- Housing of a hollow motor that is bolted to a reducer inside a robot link. Datum: the face against the reducer; "behind" is the motor side.
- Stator: 60 mm outside, 20 mm long, bonded in, 16 to 36 mm behind; its windings stand out 4 mm at each end.
- Front bearing 30 x 42 x 7 mm, 4 to 11 mm behind, pushed back by a spring washer 2 mm high. Shaft seal 28 x 37 x 4 mm, from 2 mm behind to 2 mm ahead.
- Reducer: 68 mm recess; grease must stay in. Twelve M4 screws on an 82 mm circle run from the link through this part into it, with one 4 mm dowel. Two M2.5 threads in it, opposite each other on the same circle, are for joining it to this part on the bench.
- The link has a 74 mm hole and a 90 mm recess for it.
- A steel shield closes the rear, 43 mm behind, with four M3.
- Joint torque through the screwed face: 207 N m peak.
- 3,000 a year.

Everything here shares one axis: stator, bearing, seal and the recess in the reducer. I turn it from 6061-T6 bar, which also carries the windings' heat to the link, then drill and mill it.

The body is 73 mm across, as the link's hole allows 74. Over the 60 mm stator that leaves a 6.5 mm wall, enough for four M3 threads at the rear with about 1.7 mm of metal on either side.

A 5 mm flange is clamped between link and reducer. Twelve M4 hold 12 × 4,000 × 0.15 × 0.041 = 295 N m by friction, so the 207 N m peak does not load the dowel. A 2 mm spigot centres the case in the reducer, and an O-ring groove outside it keeps the grease in.

The bearing's seat is 0.01 mm over size, so the ring can slide under the spring. Two small sunk screws join case and reducer on the bench. A notch at the rear lets the leads out.

The part in OpenSCAD (millimetres):

```openscad
// Large motor case.

$fn = 96;
turned_fn = 240;  // facets of the large turned faces
eps = 0.01;

edge = 0.3;  // chamfer of a turned edge

// Motor
stator = 60;
stack = 20;
case_d = 73;
flange = 5;
spigot = 68;
screw = 35;
brake = 19;
bearing = [30, 42, 7];
seal = [28, 37, 4];
spring_height = 2;
pilot = 2;

front = -11;
stack_z = -16;
winding = 4;
shield = 9;
notch = [14, 20, 2.5];  // width, height, corner
notch_depth = 6;
case_end = stack_z - stack - winding - 1 - pilot;

// Reducer
body = 90;
face_pcd = 82;
face_n = 12;
dowel_at = 90;

// Face groove: 23% squeeze, 77% full
o_ring = 70;
o_ring_width = 2;
o_ring_depth = 1.15;

// Holes
m3 = 3;
m3_drill = 2.5;
m3_pitch = 0.5;
m4_clear = 4.5;
m2_5_clear = 2.9;
dowel_clear = 4.5;
head = 5;
head_depth = 2.6;

// Chamfers every outer corner of a counterclockwise outline.
function chamfered(corners, edge) = [
    for (i = [0 : len(corners) - 1])
        let (n = len(corners),
             here = corners[i],
             a = here - corners[(i + n - 1) % n],
             b = corners[(i + 1) % n] - here)
        each cross(a, b) > 0
            ? [here - edge * a / norm(a), here + edge * b / norm(b)]
            : [here]
];

// A bolt circle; it straddles the axes unless a start angle is given.
module ring(pcd, count, start = undef) {
    first = is_undef(start) ? 180 / count : start;
    for (k = [0 : count - 1])
        rotate([0, 0, first + 360 * k / count])
            translate([pcd / 2, 0, 0])
                children();
}

// The front bearing slides in its seat, against the wave washer that preloads both bearings.
module motor_case_body() {
    case_r = case_d / 2;
    rim_r = (body - 0.3) / 2;
    spigot_r = (spigot - 0.02) / 2;
    stator_r = (stator + 0.05) / 2;
    stop_r = (stator - 2) / 2;
    bearing_r = (bearing[1] + 0.01) / 2;
    seal_r = seal[1] / 2;
    seat_end = front + bearing[2] + spring_height;

    rotate_extrude($fn = turned_fn)
        polygon(chamfered([
            [case_r, case_end], [case_r, -flange],
            [rim_r, -flange], [rim_r, 0],
            [spigot_r, 0], [spigot_r, pilot],
            [seal_r, pilot], [seal_r, seat_end],
            [bearing_r, seat_end], [bearing_r, front],
            [stop_r, front], [stop_r, stack_z],
            [stator_r, stack_z], [stator_r, case_end]
        ], edge));
}

module lead_notch() {
    translate([0, stator / 2 + 8, case_end - eps])
        linear_extrude(notch_depth + eps)
            offset(r = notch[2])
                square([notch[0] - 2 * notch[2], notch[1] - 2 * notch[2]], center = true);
}

module gland() {
    rotate_extrude($fn = turned_fn)
        translate([o_ring / 2, -o_ring_depth])
            square([o_ring_width, o_ring_depth + eps]);
}

// A tapped hole that goes up from z = 0, with the run-out of its drill.
module tapped_hole(depth) {
    translate([0, 0, -eps]) {
        cylinder(d = m3, h = depth + eps);
        cylinder(d = m3_drill, h = depth + 2 * m3_pitch + eps);
    }
}

module flange_hole(d) {
    translate([0, 0, -flange - 0.5])
        cylinder(d = d, h = flange + 0.5 + eps);
}

difference() {
    motor_case_body();

    lead_notch();
    gland();

    // shield screws
    translate([0, 0, case_end])
        ring((case_d + stator) / 2, 4)
            tapped_hole(screw + 1 - brake - shield);

    // reducer screws
    ring(face_pcd, face_n)
        flange_hole(m4_clear);

    // dowel
    ring(face_pcd, 1, dowel_at)
        flange_hole(dowel_clear);

    // Two screws make motor and reducer one unit on the bench.
    ring(face_pcd, 2, 0) {
        flange_hole(m2_5_clear);
        // drive screw heads
        translate([0, 0, -flange - eps])
            cylinder(d = head, h = head_depth + eps);
    }
}
```
